Four levelling feet carry an anchored robot platform, and each needs a threaded seat welded under the platform's plate. Heights are from the floor. The plate's underside is at 178 mm, with a 28 mm hole on the foot's axis. The foot has an M24 stud whose plain neck ends at 72 mm and whose tip is at 165 mm. An M24 lock nut, 21.5 mm high, tightens against the seat from below. In a hard stop the foot pushes up with about 4 kN or pulls down with 1.6 kN. The platform should rise by 20 mm without losing thread. The yearly need is 1,200.

Between the neck and the plate there are 106 mm. The lock nut takes 21.5, so an 80 mm boss leaves 4.5 mm spare under the nut.

It is turned from S235 bar, which welds to the plate without special care. The 60 mm diameter gives a long weld seam and a broad face for the nut.

Only the lower 40 mm is threaded M24; above that the bore opens to 25 mm. This keeps the tapping short yet still gives 1.7 diameters of thread. The stud's tip stands 27 mm above the threaded part, so the platform can rise by 27 mm with the whole thread engaged. A 1 mm chamfer breaks the lower outer edge.

The model, in CadQuery:

```python
"""Foot boss. z = 0 is its lower face, 98 mm above the floor; the plate lies on its top."""

import cadquery as cq

BEAM_H = 80
FOOT_BOSS_D, FOOT_THREAD = 60, 40
FOOT_BOSS_PROFILE = [(12, 0), (FOOT_BOSS_D / 2 - 1, 0), (FOOT_BOSS_D / 2, 1), (FOOT_BOSS_D / 2, BEAM_H), (12.5, BEAM_H), (12.5, FOOT_THREAD), (12, FOOT_THREAD)]

# A profile of (radius, z) revolved about z.
result = (
    cq.Workplane("XZ")
    .polyline(FOOT_BOSS_PROFILE)
    .close()
    .revolve(360, (0, 0, 0), (0, 1, 0))
)
```
